At two wrist joints of a robot, a zeroing cartridge has to stand over a rim on the other side of the joint. Design the small bar that carries it across the joint. Both joints use the same bar, so 600 are needed a year.

Take the cartridge's axis as datum. The cartridge has an M10 thread 10 mm long and a 17 mm hexagon, and must seat 22 mm above the rim. The housing that carries the bar has a cast pad 40 mm long and 24 mm wide, centred 70 mm from the datum. Its top lies 14 mm above the rim, and it has two M6 threads at 58 and 82 mm.

The cartridge's sprung pin pushes back with about 10 N. The rim turns relative to the bar and must not be touched. The wrist works in wood dust and may be brushed by hoses.

The pad lies 14 mm above the rim and the cartridge must seat at 22 mm, so a flat bar 8 mm thick bridges the gap without a step. I cut it by laser from mild steel sheet.

Eight millimetres also gives the M10 thread enough length to be tapped straight into the bar. The cartridge overhangs the nearer screw by 58 mm. With 10 N there, the bar bends by about 0.003 mm, which does not disturb the zero point.

The bar is 24 mm wide, like the pad, and leaves 3.5 mm beside the cartridge's hexagon. It is 102 mm long, from 11 mm beyond the cartridge's axis to 9 mm beyond the second screw. Two screws in line keep it from swivelling once they are tight. Until then their 6.6 mm holes let the cartridge stand up to 1.75 mm to either side (0.3 + 58 × 0.6 / 24), which is 0.8 degrees on the smaller rim, 250 mm across. So the joint's zero is measured against an outside reference after the bar is tightened, and again whenever the bar has been loosened. The corners are rounded to 6 mm so that hoses slide off, and the bar is powder coated.

The part in build123d (millimetres):

```python
"""Gauge bar. The origin lies on the cartridge's axis at the bar's underside, and x runs toward the pad.

The screw pattern counts z from the bar's top instead; only its x and y are used here.
"""

import math
from collections import namedtuple
from build123d import *

X = Vector(1, 0, 0)
Z = Vector(0, 0, 1)


def frame(at, z, x=None):
    """A place whose z axis points along z."""
    z = Vector(z)
    return Plane(origin=at, z_dir=z, x_dir=x or (X if abs(z.X) < 1e-9 else Z.cross(z))).location


PITCH = {3: 0.5, 4: 0.7, 5: 0.8, 6: 1, 8: 1.25, 10: 1.5, 12: 1.75, 16: 2, 20: 2.5}
CLEAR = {3: 3.4, 4: 4.5, 5: 5.5, 6: 6.6, 8: 9, 10: 11, 12: 13.5, 16: 17.5, 20: 22}
HEAD = {3: 5.5, 4: 7, 5: 8.5, 6: 10, 8: 13, 10: 16, 12: 18, 16: 24, 20: 30}


def polar(r, angle):
    return r * math.cos(math.radians(angle)), r * math.sin(math.radians(angle))


def corners(w, h, x=0, y=0):
    return [(x + i * w / 2, y + j * h / 2) for i, j in ((-1, -1), (1, -1), (1, 1), (-1, 1))]


def point(place, *p):
    return (place * Pos(*p)).position


def way(place, v):
    return point(place, v) - place.position


def outline(points):
    """A face through corners (x, y), or (x, y, radius) where they are rounded."""
    p, stops, edges = [Vector(*q[:2]) for q in points], [], []
    for k, q in enumerate(points):
        a, b = (p[k - 1] - p[k]).normalized(), (p[(k + 1) % len(p)] - p[k]).normalized()
        if len(q) > 2 and q[2]:
            half = math.acos(a.dot(b)) / 2
            back = q[2] / math.tan(half)
            stops.append([p[k] + a * back, p[k] + (a + b).normalized() * (q[2] / math.sin(half) - q[2]), p[k] + b * back])
        else:
            stops.append([p[k]])
    for here, following in zip(stops, stops[1:] + stops[:1]):
        if len(here) == 3:
            edges.append(Edge.make_three_point_arc(*here))
        if (here[-1] - following[0]).length > 1e-6:
            edges.append(Edge.make_line(here[-1], following[0]))
    return Face(Wire(edges))


def oblong(w, h, r=0, x=0, y=0):
    return outline([(*c, r) for c in corners(w, h, x, y)])


def disc(d, x=0, y=0):
    return Pos(x, y) * Face(Wire.make_circle(d / 2))


def hull(*circles):
    """The face that a band round circles (x, y, r), given anticlockwise, encloses."""
    pairs = list(zip(circles, circles[1:] + circles[:1]))
    leave = [math.degrees(math.atan2(b[1] - a[1], b[0] - a[0]) - math.acos((a[2] - b[2]) / math.dist(a[:2], b[:2]))) for a, b in pairs]
    edges = []
    for k, (a, b) in enumerate(pairs):
        span = (leave[k] - leave[k - 1]) % 360
        arc = [Vector(*a[:2]) + polar(a[2], leave[k] - span * f) for f in (1, 0.5, 0)]
        edges += [Edge.make_three_point_arc(*arc), Edge.make_line(arc[2], Vector(*b[:2]) + polar(b[2], leave[k]))]
    return Face(Wire(edges))


def half_section(points):
    """The sketch of a round piece from corners (r, z), to be revolved about Z."""
    return Plane.XZ * outline(points)


def turned(points, at=Location()):
    return at * Rot(0, 0, 200) * Solid.revolve(half_section(points), 360, Axis.Z)


def slab(sketch, z0, z1, at=Location(), low=0, high=0):
    """A sketch extruded from z0 to z1, its lower and upper edges rounded."""
    solid = Solid.extrude(Pos(0, 0, z0) * sketch, Z * (z1 - z0))
    for radius, end in ((low, 0), (high, -1)):
        if radius:
            solid = solid.fillet(radius, solid.faces().sort_by(Axis.Z)[end].edges())
    return at * solid


def cut(*solids):
    add(list(solids), mode=Mode.SUBTRACT)


Drilled = namedtuple("Drilled", "at along d depth thread full pitch flat", defaults=(0, 0, 0, False))


def tapped(at, along, thread, full, pitch=None):
    pitch = pitch or PITCH[thread]
    return Drilled(Vector(at), Vector(along), round(thread - pitch + 0.01, 1), full + 3 * pitch, thread, full, pitch)


class Slotted(Drilled):
    """A dowel's hole, drawn out 1 mm along the radius; this bar has none."""


def drill(holes):
    tools = [slab(hull((-0.5, 0, h.d / 2), (0.5, 0, h.d / 2)), -0.5, h.depth, frame(h.at, h.along, (h.at.X, h.at.Y, 0))) for h in holes if isinstance(h, Slotted)]
    for h in (h for h in holes if not isinstance(h, Slotted)):
        mouth = [(h.thread / 2, -0.5), (h.thread / 2, h.full), (h.d / 2, h.full)] if h.thread else [(h.d / 2, -0.5)]
        tip = h.depth + (0 if h.flat else 0.3 * h.d)
        tools.append(turned([(0, -0.5), *mouth, (h.d / 2, h.depth), (0, tip)], frame(h.at, h.along)))
    cut(*tools)


def seen_from(place, holes):
    """Holes of a link's frame, in the frame of the piece at that place."""
    return [h._replace(at=point(place.inverse(), h.at), along=way(place.inverse(), h.along)) for h in holes]


class Screws:
    """A pattern of ISO 4762 screws, class 12.9, set with thread lock: their heads bear on the plane "on", and they pass through "grip"."""

    def __init__(self, size, length, grip, on, spots):
        self.size, self.length, self.grip, self.out = size, length, grip, way(on, Z)
        self.places = [on * Pos(*spot) for spot in spots]
        self.clear = [Drilled(p.position, -self.out, CLEAR[size], grip + 0.5) for p in self.places]
        self.taps = [tapped(point(p, 0, 0, -grip), -self.out, size, length - grip + 2 * PITCH[size]) for p in self.places]

    def sunk(self, depth):
        return [Drilled(h.at + self.out * depth, h.along, HEAD[self.size] + 2, depth, flat=True) for h in self.clear] + self.clear


GAUGE_BAR_SCREWS = Screws(6, 20, 8, Location(), [(58, 0), (82, 0)])
Sheet = namedtuple("Sheet", "t plate walls holes", defaults=((), ()))


def pierced(sketch, screws, at):
    """A sketch with the clearance holes of a screw pattern; at is where the sketch lies."""
    return sketch - [disc(h.d, h.at.X, h.at.Y) for h in seen_from(at, screws.clear)]


GAUGE_BAR = Sheet(GAUGE_BAR_SCREWS.grip, pierced(oblong(102, 24, 6, 40), GAUGE_BAR_SCREWS, Location()), holes=[tapped((0, 0, GAUGE_BAR_SCREWS.grip), -Z, 10, 11)])
s = GAUGE_BAR

with BuildPart() as piece:
    extrude(s.plate, s.t, Z)
    for w in s.walls:
        edge = Vector(*w.b) - w.a
        out = edge.normalized().cross(Z)
        at = frame(w.a, out, edge)
        revolve(at * oblong(edge.length, s.t, 0, edge.length / 2, s.t / 2), Axis((*w.a, 2 * s.t), -edge), 90)
        extrude(at * Pos(0, 0, s.t) * w.sketch, s.t, out)
    if s.holes:
        drill(s.holes)

result = piece.part
```
